Beginners fly our 30 g quadcopter into walls. Design the removable guard for one rotor; we need 1.2 million a year. Datum: rotor axis at ground level, x outward along the arm, z up, millimetres. The propeller sweeps a 23 radius, tips near z 27.5, lowest point z 26.2. The guard goes on from below, by hand, onto the motor's housing: 8.3 diameter at z 12.6, narrowing 0.5° a side down to z 6.2. Outboard the housing has a 1.5 wide slot, open below, ending at z 13.2, and a clip above z 14.5. Inboard is the arm, 4.2 wide from z 12.6 up, with a 0.5 pip on each flank, 3.3 to 5.2 from the axis, topping out at z 13.1. A foot fills the space below: 4.0 radius, cut flat outboard at 3.4 from the axis, with a 4.2 wide heel inboard. Stay within 38 of the axis at 45° to the arm. The aim is a 1 m/s bump without touching the blades.

Polypropylene is the choice because the guard must spring on and off and bend in a bump. It is one moulding without slides.

An open collar passes the heel and grips the housing with an 8.25 mm bore. A pointed key runs up the outer slot and stops at its end, which sets height and direction. Two horns carry 0.5 mm barbs that snap over the pips.

Two struts leave at ±40°, each 2.6 × 2.5 mm with a gusset. They run low under the propeller, then climb outside it. The hoop spans 116° and tapers from 2.9 mm wide at its crest to 1.4 mm at its tips. Its crest stands 5.9 mm clear of the blades, its pads at the struts 4.3 mm.

With struts of 1.8 × 1.7 mm I estimate 2.8 mm of give per newton. The gap then closes at 5.9/2.8 = 2.1 N, or 6 mJ, which is 30 g at about 0.6 m/s. That misses the 1 m/s aim, which takes 15 mJ. So the struts are 2.6 × 2.5 mm, thickened on the side away from the propeller. That makes them 4.6 times as stiff. If 0.5 mm per newton of the give lies in hoop and collar, 2.3/4.6 + 0.5 = 1.0 mm per newton remains, and the gap takes 5.9²/(2 × 1.0) = 17 mJ. On this estimate, still to be tested, the guard meets the aim. A wall met head-on strikes near the pads, but on two guards at once, with 7.5 mJ each; at the same give their 4.3 mm takes 4.3²/(2 × 1.0) = 9 mJ. Four guards gain about 0.8 g, and the thicker struts take about twice as long to cool in the mould. The collar must then hold against nearly 6 N, which is also still to be tested.

The model, in build123d:

```python
"""Guard."""

from math import cos, radians, sin, tan
from build123d import *

WALL = 1.0
DRAFT = 1
FINE_DRAFT = 0.5
SHUT_OFF = 3  # lean of the collar gap's edges, along which the halves of the mould shut on each other
PLAY = 0.1  # on each side of a moulded running or glued fit
GRIP = 0.05  # on the diameter of a light press that only locates
LEAD_IN = 0.3
BELLY_Z = 11.5
FLOOR_Z = BELLY_Z + WALL
ARM_Z0 = FLOOR_Z + PLAY
ARM_W = 4.2
POD_R = 4.15
POD_SLOT_W, POD_SLOT_Z = 1.5, 13.2
COLLAR_Z0, COLLAR_Z1, COLLAR_R, FLANGE_R, FLANGE_T = 7.2, 12.3, 5.1, 5.5, 0.9
COLLAR_RIB_R, COLLAR_RIB_W, HORN_Z = 5.8, 1.3, 14
PIP_OUT = 0.5
PIP_LAND = 0.2
PIP_RAMP = 0.3
GAP_HALF = ARM_W / 2 + PIP_OUT + PLAY / 2
COLLAR_KEY_R = 3.5
KEY_POINT = 0.45
KEY_POINT_H = 0.9
STRUT_ANGLE, STRUT_W, STRUT_T, STRUT_EDGE = 40, 2.6, 2.5, 0.45  # stiff enough to keep a 1 m/s bump off the blades
STRUT_ROOT_Z, KNEE_R, KNEE_Z, KNEE_BEND = 11, 22.1, 13.9, 4.4
GUSSET_R, GUSSET_Z = 9, 7.8
HOOP_R, HOOP_TIP_R, HOOP_JOIN_R = 30.4, 28.4, 29  # the hoop's middle line at its crest and tips, and where the struts join it
HOOP_PAD_R, HOOP_PAD_W, HOOP_PAD_BLEND = HOOP_JOIN_R - 1.7, 3, 0.5
HOOP_Z, HOOP_T, HOOP_ANGLE = 26.4, 1.3, 58
HOOP_W, HOOP_TIP_W = 2.9, 1.4
TALL = 40  # for cuts that run right through


def lean(height, angle=DRAFT):
    return height * tan(radians(angle))


def polar(r, angle):
    return r * cos(radians(angle)), r * sin(radians(angle))


def level(z):
    return Plane.XY.offset(z)


def top_edges(shape):
    return max(shape.faces(), key=lambda face: face.center().Z).edges()


STRUT_LINE = [(COLLAR_R - 0.4, STRUT_ROOT_Z), (KNEE_R, KNEE_Z), (HOOP_JOIN_R, HOOP_Z)]  # radius and height


def strut():
    """Runs out from the collar along x, then up to the hoop."""
    with BuildPart() as bar:
        with BuildLine(Plane.XZ) as path:
            FilletPolyline(*STRUT_LINE, radius=KNEE_BEND)
        start, bend = (Vector(r, 0, z) for r, z in STRUT_LINE[:2])
        with BuildSketch(Plane(origin=start, x_dir=(0, 1, 0), z_dir=bend - start)):
            RectangleRounded(STRUT_W, STRUT_T, STRUT_EDGE)
        sweep(path=path.line)
        with BuildSketch(Plane.XZ):
            Polygon((start.X, STRUT_ROOT_Z), (start.X, GUSSET_Z), (GUSSET_R, STRUT_ROOT_Z), (GUSSET_R, STRUT_ROOT_Z + LEAD_IN), align=None)
        extrude(amount=WALL / 2, both=True)
        split(bisect_by=level(HOOP_Z + HOOP_T / 2 - LEAD_IN), keep=Keep.BOTTOM)
    return bar.part


BARB_Z = ARM_Z0 + PIP_LAND + PLAY / 2 + PIP_RAMP


def collar_gap():
    """The collar is open inboard, toward the foot's heel; at the top the gap narrows between the two barbs."""
    side = [(GAP_HALF + lean(BARB_Z - COLLAR_Z0, SHUT_OFF), COLLAR_Z0), (GAP_HALF, BARB_Z - PIP_RAMP), (GAP_HALF - PIP_OUT, BARB_Z), (GAP_HALF - PIP_OUT, BARB_Z + PIP_LAND), (GAP_HALF, HORN_Z)]
    with BuildPart() as gap:
        with BuildSketch(Plane.YZ):
            Polygon(*side, *[(-y, z) for y, z in reversed(side)], align=None)
        extrude(amount=-2 * FLANGE_R)
    return gap.part


with BuildPart() as guard:
    # collar with its flange, three ribs and two horns
    with BuildSketch(Plane.XZ):
        Polygon((0, COLLAR_Z0), (COLLAR_R - lean(COLLAR_Z1 - COLLAR_Z0), COLLAR_Z0), (COLLAR_R, COLLAR_Z1 - FLANGE_T), (FLANGE_R, COLLAR_Z1 - FLANGE_T),
                (FLANGE_R, COLLAR_Z1 - LEAD_IN), (FLANGE_R - LEAD_IN, COLLAR_Z1), (0, COLLAR_Z1), align=None)
    revolve(axis=Axis.Z)
    with BuildSketch(level(COLLAR_Z1 - LEAD_IN - PLAY)):
        with PolarLocations(COLLAR_RIB_R - 1, 3, -90, 270):
            RectangleRounded(2, COLLAR_RIB_W, 0.4)
    extrude(amount=COLLAR_Z0 + LEAD_IN + PLAY - COLLAR_Z1, taper=DRAFT)
    with BuildSketch(level(COLLAR_Z1)):
        Circle(FLANGE_R - LEAD_IN)
        Rectangle(TALL, 2 * (GAP_HALF + WALL), align=(Align.MAX, Align.CENTER), mode=Mode.INTERSECT)
    extrude(amount=HORN_Z - COLLAR_Z1)
    with PolarLocations(0, 2, -STRUT_ANGLE, 4 * STRUT_ANGLE):
        add(strut())
    with BuildSketch(Plane.XZ):
        bore = POD_R - GRIP / 2
        Polygon((0, COLLAR_Z0), (bore - lean(COLLAR_Z1 - COLLAR_Z0, FINE_DRAFT), COLLAR_Z0), (bore, COLLAR_Z1 - LEAD_IN), (bore + 2 * PLAY, COLLAR_Z1), (bore + 2 * PLAY, TALL), (0, TALL), align=None)
    revolve(axis=Axis.Z, mode=Mode.SUBTRACT)
    add(collar_gap(), mode=Mode.SUBTRACT)
    # the key runs up the pod's outer slot and stops at its end
    with BuildSketch(Plane.YZ.offset(COLLAR_KEY_R)):
        half = POD_SLOT_W / 2 - PLAY
        flank = [(half, COLLAR_Z0), (half - lean(POD_SLOT_Z - COLLAR_Z0, FINE_DRAFT), POD_SLOT_Z - KEY_POINT_H), (half - KEY_POINT, POD_SLOT_Z)]
        Polygon(*flank, *[(-y, z) for y, z in reversed(flank)], align=None)
    extrude(amount=WALL)
    # crescent hoop, with a blended pad over each strut
    with BuildPart() as hoop:
        with BuildSketch(level(HOOP_Z - HOOP_T / 2)) as plan:
            with BuildLine():
                for side in (-1, 1):
                    tip = HOOP_TIP_R + side * HOOP_TIP_W / 2
                    ThreePointArc(polar(tip, -HOOP_ANGLE), (HOOP_R + side * HOOP_W / 2, 0), polar(tip, HOOP_ANGLE))
                    Line(polar(HOOP_TIP_R - HOOP_TIP_W / 2, side * HOOP_ANGLE), polar(HOOP_TIP_R + HOOP_TIP_W / 2, side * HOOP_ANGLE))
            make_face()
            with PolarLocations(HOOP_PAD_R, 2, -STRUT_ANGLE, 4 * STRUT_ANGLE):
                Polygon((0, -HOOP_PAD_W / 2), (HOOP_TIP_W, -HOOP_PAD_W), (HOOP_TIP_W, HOOP_PAD_W), (0, HOOP_PAD_W / 2), align=None)
            fillet(plan.vertices(), HOOP_PAD_BLEND)
        extrude(amount=HOOP_T)
        fillet(top_edges(hoop), LEAD_IN)

result = guard.part
```
